This arm carries one rotor of a folding drone and houses its motor. The origin is on the rotor axis at the arm's underside: x outward, y toward the nose, z up.

- Hinge axis at (-73.6, -3.0). A 6.9 mm spigot enters from below at z 2.0, 2.3 high. A 7.4 mm collar starts at z 9.1. The shell's window is 7.4 high from z 1.8.
- Stops meet the sides at y 5.5 (x -64, open) and y -5.5 (x -54 to -64, folded 112°).
- A spring nose, free tip 4.4 mm from the hinge axis, faces the hub at 153.5° open and 265.5° folded. It must press the arm onto each stop.
- Motor 7 x 20 mm, axis z 6, x -9 to -29; it needs air. Its 5.2 mm plug leaves upward through the hinge.
- Upper bush 3 x 2 mm, underside z 9.8. Gear 14.8 mm across, top z 8.7.
- A cover closes it from below; screws at (0, ±9.3) and (-38, 0).
- Blades sweep above z 16.
- Landing: 6 N up at the rotor.
- 200,000 a year.

The arm is a hollow beam, open below so that motor and leads are laid in before the cover goes on. Injection-moulded ABS gives the walls, bearings and screw bosses in one piece, with most walls at 0.95 mm.

The low window limits the neck to 7 mm, and landing loads it most. I thicken its sides to 1.5 mm. Beside the hub they see 6 × 69 / 24.5 = 17 MPa, against about 40 for ABS.

The hub is a 10 mm ring over the lower spigot, with a 7.3 mm spigot of its own, 5 mm long, for the collar. A 5.4 mm way through it passes the plug. Two notches lie 4.5° past the stops, so the spring nose holds the arm against them.

Two half cradles, bored 0.08 mm under the motor's size, grip the can once the cover is screwed on. Eight slots above it let air in. Six small ribs in the bush's seat crush as it is pressed home, which forgives moulding tolerance.

CAD program (CadQuery, mm):

```python
"""Front right arm."""

import math
import cadquery as cq

WALL, THIN = 1.0, 0.95  # of the small mouldings; of arms, battery and ribs
DRAFT, FIT_DRAFT = 0.7, 0.6
PLAY = 0.1
TINY_PILOT, SMALL_PILOT = 0.95, 1.1
FRONT_DECK = 26
BLEND_RAMP = 6

POD_AT, BASE, HEADING = (87, -57), 24.2, -26.5
HINGE_AT, FOLD = (22.5, -21.5), 112
PLAN = [(-3, -5, 0), (-3, 5, 0), (-54, 5.5, 0), (-64, 5.6, 6), (-69, 7.5, 2.5), (-73, 7.7, 0), (-75.5, -1.3, 0), (-66.5, -5.5, 2)]
TOP, ROLL = (11.3, 12.9), 7
ROOT = ((-59.5, -5.5), (-54, 5.5))
RAMP = (-56, -59)
TOP_AT = (-8, -58)  # where an arm's two top heights are measured
ARM_SCREW_X = -38
NECK_X, NECK_WALL, NECK_COVER = -55, 1.5, -48.5  # from x to the hub an arm's sides are thicker; where its cover ends
VENT_X, VENT_PITCH, VENT_COUNT, VENT_Y, VENT_LONG, VENT_WIDE = -11.4, 4, 4, 2.2, 2.7, 1.5

POD_R, POD_SPLIT, POD_LEDGE, POD_RING_R, POD_TOP, POD_WELL_R = 8.8, 6.5, 12, 8.45, 14.6, 6.7
POD_RIB_Y, POD_RIB_D = 9.3, 2.9
SOCKET_WIDE, SOCKET_BACK, SOCKET_LAND, SOCKET_PEAK = 6.6, 9.4, 0.7, 1.6
HINGE_D, HINGE_HIGH, HINGE_BORE, HINGE_SPIGOT, HINGE_LONG, HINGE_WAY, HINGE_LIFT = 10, 7, 7, 7.3, 5, 5.4, 0.2
DETENT_NOTCH, DETENT_PAST = 0.7, 4.5
MOTOR_D, MOTOR_LONG, MOTOR_X, MOTOR_Z, MOTOR_SQUEEZE = 7, 20, -9, 6, 0.08
MOTOR_CRADLES = (-13.4, -26.5)
BUSH_D, BUSH_LONG, BUSH_HIGH, BUSH_TUBE, BUSH_CRUSH = 3, 2, 9.8, 5.1, 0.06
SHAFT_D = 1.5

# The hinge's centre at the underside of the hub, in the arm's frame
arm_place = cq.Location((*POD_AT, BASE), (0, 0, 1), HEADING)
hub = cq.Vector(*(arm_place.inverse * cq.Location((*HINGE_AT, FRONT_DECK + HINGE_LIFT))).toTuple()[0])
neck = hub.z


def slope(degrees):
    return math.tan(math.radians(degrees))


def oblong(x0, x1, y0, y1):
    return [(x0, y0), (x1, y0), (x1, y1), (x0, y1)]


def outline(sheet, corners, inset=0):
    """The wire through anticlockwise corners (x, y) or (x, y, radius), moved inward by inset."""
    corners = [(*corner, 0)[:3] for corner in corners]
    spots, runs = [cq.Vector(x, y, 0) for x, y, _ in corners], []
    for k, (spot, (_, _, radius)) in enumerate(zip(spots, corners)):
        come, go = (spot - spots[k - 1]).normalized(), (spots[(k + 1) % len(spots)] - spot).normalized()
        inward = cq.Vector(0, 0, 1).cross(come + go) * (1 / (1 + come.dot(go)))
        spot, turn = spot + inward * inset, math.atan2(come.cross(go).z, come.dot(go))
        if radius:
            radius = max(radius - math.copysign(1, turn) * inset, 0.2)
            leg, rise = radius * math.tan(abs(turn) / 2), radius * (1 / math.cos(turn / 2) - 1)
            runs.append((spot - come * leg, spot + (go - come).normalized() * rise, spot + go * leg))
        else:
            runs.append((spot,))
    sheet = sheet.moveTo(runs[0][0].x, runs[0][0].y)
    for k, run in enumerate(runs):
        if k:
            sheet = sheet.lineTo(run[0].x, run[0].y)
        if len(run) == 3:
            sheet = sheet.threePointArc(run[1], run[2])
    return sheet.close()


def prism(corners, z0, z1, draft, inset=0, at=None):
    """A plan drawn from z0 to z1, true to size at height at, and narrower upward by draft."""
    at = z0 if at is None else at
    wires = [outline(cq.Workplane("XY", origin=(0, 0, z)), corners, inset + (z - at) * slope(draft)).val() for z in (z0, z1)]
    return cq.Workplane(obj=cq.Solid.makeLoft(wires, True))


def peg(d, z0, z1, at=(0, 0), draft=0):
    """A round boss or core pin, d across at z0, narrowing toward z1 by draft."""
    start, way, long = cq.Vector(at[0], at[1], z0), cq.Vector(0, 0, math.copysign(1, z1 - z0)), abs(z1 - z0)
    if draft:
        return cq.Workplane(obj=cq.Solid.makeCone(d / 2, d / 2 - long * slope(draft), long, start, way))
    return cq.Workplane(obj=cq.Solid.makeCylinder(d / 2, long, start, way))


def rib(x0, x1, y0, y1, tip, root):
    """A drafted rib or slot, true to size at its tip and thicker toward its root."""
    return prism(oblong(x0, x1, y0, y1), *sorted((tip, root)), math.copysign(DRAFT, tip - root), at=tip)


def beyond(origin, normal, gap=0):
    """All that lies on the normal's side of a plane."""
    plane = cq.Plane(origin=origin, normal=normal)
    return cq.Workplane(plane).workplane(offset=gap).box(400, 400, 200, centered=(True, True, False))


def turned(profile):
    """A profile of (radius, z) revolved about z."""
    return outline(cq.Workplane("XZ"), profile).revolve(360, (0, 0, 0), (0, 1, 0))


def pilot(d, mouth, floor, at, draft=0):
    """A pilot hole with a lead-in. One that cores a long boss has draft, and is true to size 2 mm in."""
    r, end = (d / 2 + (2 - depth) * slope(draft) for depth in (0, floor - mouth))
    return turned(
        [(0, mouth - 1), (r + 0.2, mouth - 1), (r + 0.2, mouth), (r, mouth + 0.2), (end, floor), (0, floor)]
    ).translate((*at, 0))


def beam(inset=0):
    """An arm's outer body, or with an inset the channel inside it: a tall beam with a leaning top, and a low neck."""
    (x0, y0), (x1, y1) = ROOT
    rise = (TOP[1] - TOP[0]) / (TOP_AT[1] - TOP_AT[0])
    end = cq.Vector(y0 - y1, x1 - x0, 0).normalized() + cq.Vector(0, 0, 0.55)
    above_neck = cq.Workplane("XY", origin=(-60, 0, neck + HINGE_HIGH - inset)).box(120, 80, 30, centered=(True, True, False))
    step = beyond((x0, y0, TOP[1]), end, -inset).intersect(above_neck)
    return (
        prism(PLAN, -1 - inset, 20, DRAFT, inset, neck)
        .cut(beyond((TOP_AT[0], 0, TOP[0]), (-rise, -slope(ROLL), 1), -inset))
        .cut(step)
    )


def edge_break(side):
    """The small chamfer along one top edge of an arm."""
    ends = []
    for x, y in ((TOP_AT[0], side * 5), ROOT[side > 0]):
        z = TOP[0] + (TOP[1] - TOP[0]) * (x - TOP_AT[0]) / (TOP_AT[1] - TOP_AT[0]) + y * slope(ROLL)
        ends.append(cq.Vector(x, y - side * (z - neck) * slope(DRAFT), z))
    return beyond(ends[0], (ends[0] - ends[1]).cross(cq.Vector(0, side, -1)) * side, -0.3)


def neck_walls():
    """What thickens the neck's sides, and two small ribs that the cover's end lies on."""
    thick = [rib(-120, NECK_X, -40, 40, -1, 21), rib(NECK_COVER + 0.2, NECK_COVER + 1.3, -40, 40, WALL, 21)]
    return [part.cut(prism(PLAN, -2, 22, DRAFT, NECK_WALL, neck)) for part in thick]


def bush_seat(z0, z1):
    """A bore with six crush ribs."""
    grip = (BUSH_D - BUSH_CRUSH) / 2
    ribs = cq.Workplane("XY", origin=(0, 0, z0)).polarArray(grip + 0.4, 0, 360, 6).circle(0.4).extrude(z1 - z0)
    return peg(BUSH_D + PLAY, z0, z1).cut(ribs)


def motor_grip():
    """The bore of the cradles: arm and cover each have half of it, and the cover's screws draw them onto the can with about 9 N."""
    return cq.Workplane("YZ", origin=(0, 0, MOTOR_Z)).circle((MOTOR_D - MOTOR_SQUEEZE) / 2).extrude(-40)


pod_ribs = [(0, POD_RIB_Y), (0, -POD_RIB_Y)]
r, roof_z = HINGE_D / 2, POD_LEDGE - 0.8
top, spigot_tip = HINGE_HIGH + HINGE_LONG, HINGE_SPIGOT / 2 - HINGE_LONG * slope(FIT_DRAFT)

# All below an arm's underside, which ramps up to the neck
under_arm = outline(
    cq.Workplane("XZ"),
    [(30, 0), (RAMP[0], 0, BLEND_RAMP), (RAMP[1], neck), (-100, neck), (-100, -20), (30, -20)],
).extrude(60, both=True)

body = (
    beam()
    .cut(edge_break(1))
    .cut(edge_break(-1))
    .cut(under_arm)
    .cut(peg(2 * (POD_R + PLAY), POD_SPLIT, -2, draft=-DRAFT))
)
body = body.union(turned([
    (0, POD_SPLIT), (POD_R, POD_SPLIT), (POD_R - 0.08, POD_LEDGE - 0.3), (POD_RING_R, POD_LEDGE),
    (POD_RING_R - 0.05, POD_TOP, 1.3), (0, POD_TOP)]))
for x, y in pod_ribs:
    body = body.union(turned([
        (0, POD_SPLIT - 0.8), (POD_RIB_D / 2, POD_SPLIT - 0.8),
        (POD_RIB_D / 2 - 0.06, POD_LEDGE + 0.4, 0.7), (0, POD_LEDGE + 0.4)]).translate((x, y, 0)))

peak_wide = SOCKET_WIDE + 2
land = cq.Workplane("XY", origin=(0, 0, POD_SPLIT)).box(SOCKET_BACK, peak_wide, SOCKET_LAND, centered=(False, True, False))
peak = prism(oblong(0, SOCKET_BACK, -peak_wide / 2, peak_wide / 2), POD_SPLIT + SOCKET_LAND, POD_SPLIT + SOCKET_PEAK, 35)
body = body.union(land).union(peak)
body = body.union(turned([
    (0, 0), (r, 0), (r - 0.07, HINGE_HIGH), (HINGE_SPIGOT / 2, HINGE_HIGH),
    (spigot_tip, top - 0.4), (spigot_tip - 0.3, top), (0, top)]).translate(hub))
body = body.cut(peg(2 * POD_WELL_R, POD_LEDGE + 0.2, POD_TOP + 1))

# The inside
channel = beam(THIN)
for wall in neck_walls():
    channel = channel.cut(wall)
channel = channel.cut(peg(HINGE_D - 0.4, -5, 20, (hub.x, hub.y)))
body = body.cut(channel).cut(peg(2 * (POD_R - THIN), POD_SPLIT, roof_z, draft=DRAFT))
body = body.cut(turned([
    (0, -1), (HINGE_BORE / 2 + 0.3, -1), (HINGE_BORE / 2 + 0.3, 0), (HINGE_BORE / 2, 0.3),
    (HINGE_BORE / 2 - 0.06, HINGE_HIGH - WALL), (HINGE_WAY / 2 + 0.06, HINGE_HIGH - WALL),
    (HINGE_WAY / 2, top), (0, top)]).translate(hub))

# The middle of the neck, which the motor leads pass on their way to the hub
way_in = cq.Vector(PLAN[-1][0] + 0.5, 0, neck) - hub
body = body.cut(
    rib(2, r + 0.5, -1.5, 1.5, HINGE_HIGH - WALL - 0.05, -1)
    .rotate((0, 0, 0), (0, 0, 1), math.degrees(math.atan2(way_in.y, way_in.x)))
    .translate(hub)
)
for fold in (-DETENT_PAST, FOLD + DETENT_PAST):  # notches for the detent, open and folded
    notch = [(r - DETENT_NOTCH, 0), (r + 1 - DETENT_NOTCH, -1.2), (r + 1 - DETENT_NOTCH, 1.2)]
    body = body.cut(
        prism(notch, -0.1, HINGE_HIGH + 0.1, -0.5)
        .rotate((0, 0, 0), (0, 0, 1), 180 - HEADING - fold)
        .translate(hub)
    )

rear = MOTOR_X - MOTOR_LONG - 0.05
ribs = [rib(x - 0.46, x + 0.46, -4.4, 4.4, MOTOR_Z, 16).cut(motor_grip()) for x in MOTOR_CRADLES]
ribs += [
    rib(rear - 1.05, rear - 0.1, -4.4, 4.4, MOTOR_Z + 2, 16),
    rib(MOTOR_X + 0.1, MOTOR_X + 1.05, -4.4, 4.4, MOTOR_Z + 2, 16),
    peg(3.2, 2.3, 16, (ARM_SCREW_X, 0), -0.5),
]
for part in ribs:
    body = body.union(part.intersect(beam(WALL / 2)))

body = (
    body.union(peg(BUSH_TUBE, BUSH_HIGH + PLAY, BUSH_HIGH + BUSH_LONG + 0.7))
    .cut(bush_seat(BUSH_HIGH, BUSH_HIGH + BUSH_LONG))
    .cut(peg(SHAFT_D + 0.5, 0, 20))
    .cut(pilot(SMALL_PILOT, 2.3, TOP[0], (ARM_SCREW_X, 0), FIT_DRAFT))
)
for at in pod_ribs:
    body = body.cut(pilot(TINY_PILOT, POD_SPLIT - 0.8, 9.4, at))

vent = (
    cq.Workplane("XY", origin=(0, 0, 9.8))
    .box(VENT_LONG, VENT_WIDE, 6.2, centered=(True, True, False))
    .edges("|Z")
    .fillet(VENT_WIDE / 2 - 0.05)
)
for k in range(VENT_COUNT):
    for y in (-VENT_Y, VENT_Y):
        body = body.cut(vent.translate((VENT_X - k * VENT_PITCH, y, 0)))

result = body.mirror("XZ")
```
